- Seals a cast belt cover on each side of a robot's forked forearm. Both sides have the same outline.
- Datum: wrist axis; x forward, z up, in mm.
- The fork's edge at the joint lies 2.3 inside the taut line round these circles (x, z, radius; minus means hollow): (−406, 14, 14), (−250, −200, −200), (0, 0, 56), (−54, 112, −58), (−285, −324, 420), (−354, 51, 40), (−406, 54, 14).
- The cover's rim starts 2.3 inside that line and is 3.5 wide, with a pillar at each screw.
- M4 screws: (−403, 13), (−400, 58), (−288, 86), (−184, 73), (−128, −12), and three at radius 46 from the datum, at 75°, 0° and −75°.
- Closed joint: up to 1 mm.
- A belt runs inside. Dust, splashes, IP54.
- 600 a year, two per robot.

The rim is narrow and curved, so the gasket has to follow it closely. Laser-cut NBR sheet does this at 600 a year without a punching tool. A flat sheet has no handedness, so one shape serves both sides of the fork.

The frame starts 2.4 mm inside the line round the circles, 0.1 mm within the edges of the fork and the cover's rim, and is 4.5 mm wide. That is 1 mm more than the rim, all of it inward, so the rim still lands on rubber if the cover sits slightly off.

The screws stand further in than the frame reaches. Each has an eye of 7 mm radius with a 4.5 mm hole, joined to the frame, which seals under the cover's pillar. The eyes also hold the long, limp frame in place on the screws while the cover goes on. The sheet is 1 mm thick and closes to 0.8 mm.

CAD program (CadQuery, mm):

```python
"""Belt cover gasket, drawn flat: the wrist axis is at x = 900, y = 0, and the brief's z is y here."""

import math
import cadquery as cq

CLEARANCE = {3: 3.4, 4: 4.5, 5: 5.5, 6: 6.6, 8: 9, 10: 11, 12: 13.5, 16: 18}


def polar(r, angle):
    return r * math.cos(math.radians(angle)), r * math.sin(math.radians(angle))


FOREARM = 900
GASKET_T = 1
ARCH = ((494, 14, 14), (650, -200, -200), (FOREARM, 0, 56), (846, 112, -58), (615, -324, 420), (546, 51, 40), (494, 54, 14))
COVER_WALL = 3.5
COVER_BOLTS = ((497, 13), (500, 58), (612, 86), (716, 73), (772, -12), *((FOREARM + u, v) for u, v in (polar(46, 75), polar(46, 0), polar(46, -75))))
COVER_BOLT_M = 4


def spans(circles, inset=0):
    """For circles (u, v, r) taken anticlockwise, r < 0 in a hollow: where the taut outline round them meets, tops and leaves each."""
    circles = [(u, v, r - inset) for u, v, r in circles]
    normals = [math.atan2(b[1] - a[1], b[0] - a[0]) - math.acos((a[2] - b[2]) / math.dist(a[:2], b[:2])) for a, b in zip(circles, circles[1:] + circles[:1])]
    out = []
    for k, (u, v, r) in enumerate(circles):
        way = math.copysign(1, r)
        sweep = way * ((way * (normals[k] - normals[k - 1])) % math.tau)
        out.append([(u + r * math.cos(normals[k - 1] + f * sweep), v + r * math.sin(normals[k - 1] + f * sweep)) for f in (0, 0.5, 1)])
    return out


def contour(circles, inset=0):
    arcs = spans(circles, inset)
    outline = cq.Workplane("XY").moveTo(*arcs[0][0])
    for a, b in zip(arcs, arcs[1:]):
        outline = outline.threePointArc(a[1], a[2]).lineTo(*b[0])
    return outline.threePointArc(arcs[-1][1], arcs[-1][2]).close()


inset = 2.4
land = COVER_WALL + 1

outer = contour(ARCH, inset).extrude(GASKET_T)
inner = contour(ARCH, inset + land).extrude(GASKET_T)
pads = cq.Workplane("XY").pushPoints(COVER_BOLTS).circle(7).extrude(GASKET_T)
holes = cq.Workplane("XY").pushPoints(COVER_BOLTS).circle(CLEARANCE[COVER_BOLT_M] / 2).extrude(GASKET_T)

result = outer.cut(inner).union(pads).intersect(outer).cut(holes)
```
